A small acetal wheel that guides a camera cable on a boat needs a smooth, fixed axle to turn on, because the M3 bolt that holds it has a thread. The wheel is 9.4 mm wide with a 6 mm bore and sits between two nylon cheeks 10 mm apart; the bolt passes through both cheeks and is tightened with a lock nut. The wheel turns at about 100 rpm under at most 12.6 N, in rain and lake water and without grease, and 150 axles are needed a year.

Acetal runs dry on smooth steel, and the wet rules out plain steel, so the sleeve is turned from stainless 303, which machines easily.

Its length is the main point. At 10 mm it fills the gap between the cheeks, so the nut can be tightened against it without pinching the wheel, which keeps 0.6 mm of end play. The nut is tightened only lightly, to 0.1 N m above its own drag, because the cheeks are nylon: that puts about 170 N on the sleeve's end faces of 14.5 mm², or 12 MPa. An M3 bolt's full 1 N m would put some 115 MPa there, and the sleeve would sink into the cheeks until they pinched the wheel.

The outside is 5.9 mm, which leaves 0.1 mm in the wheel's bore: free enough with some grit and swelling, and the cable does not mind the play. The pressure is 12.6 / (5.9 x 9.4) = 0.23 MPa, low for dry acetal. The 3.1 mm bore slides over the M3 bolt. Both ends have a 0.3 mm chamfer, so that the sleeve enters the wheel without scraping it.

The part in CadQuery (millimetres):

```python
"""Sheave sleeve."""

import cadquery as cq

SLEEVE_D = 5.9
SLEEVE_BORE = 3.1
FORK_GAP = 10

result = (
    cq.Workplane("XY")
    .circle(SLEEVE_D / 2)
    .extrude(FORK_GAP)
    .edges("%CIRCLE")
    .chamfer(0.3)
    .faces(">Z")
    .workplane()
    .hole(SLEEVE_BORE)
)
```
